Inside a cabinet door of 2 mm steel sheet, a bought sliding bolt locks the leaf behind the frame, and this part carries the bolt's case on the sheet. The case has a foot 50 mm wide, 70 mm high and 3 mm thick, with two holes for M5 × 8 screws at ±17 mm across from its middle. The bolt's axis lies 24.2 mm above that foot, but must run 30.2 mm from the inner face of the sheet to pass behind the frame. Wind suction loads the bolt with about 125 N away from the sheet, 50 mm above the screws. The inside of the door is damp at times. Each door has two such bolts, which makes 600 parts a year.

The two given heights settle the thickness: 30.2 − 24.2 = 6 mm. A 6 mm plate also solves the threads. The screws reach 8 − 3 = 5 mm into it, while the 2 mm door sheet alone would hold only two and a half turns of M5.

I laser-cut it from S235, which welds to the door without trouble, and tap two M5 holes through at ±17 mm. Bare S235 would rust in the damp, so the pad is welded on before the door is painted, with spare screws in the threads to keep the paint out.

The plate is 50 mm wide like the foot, and 60 mm high. Height matters because the wind's pull tips the case about the pad's lower edge, 30 mm below the screws. They then share 125 × (50 + 30) / 30 = 330 N, or 170 N each, which is light for M5. The corners are rounded to 4 mm.

CAD program (FreeCAD, mm):

```python
"""Shoot bolt pad."""

import FreeCAD as App
import Part
from FreeCAD import Vector

BACK = Vector(0, 1, 0)
SIDES = (-1, 1)

SHOOT_SCREW = 17
SHOOT_PAD_T = 6

pad = Part.makeBox(50, SHOOT_PAD_T, 60, Vector(-25, 0, -30))
corners = [
    e for e in pad.Edges
    if abs(e.BoundBox.YLength - SHOOT_PAD_T) < 0.01
]
pad = pad.makeFillet(4, corners)

holes = [
    Part.makeCylinder(5 / 2, SHOOT_PAD_T, Vector(s * SHOOT_SCREW, 0, 0), BACK)
    for s in SIDES
]

result = pad.cut(holes)
Part.show(result)
```
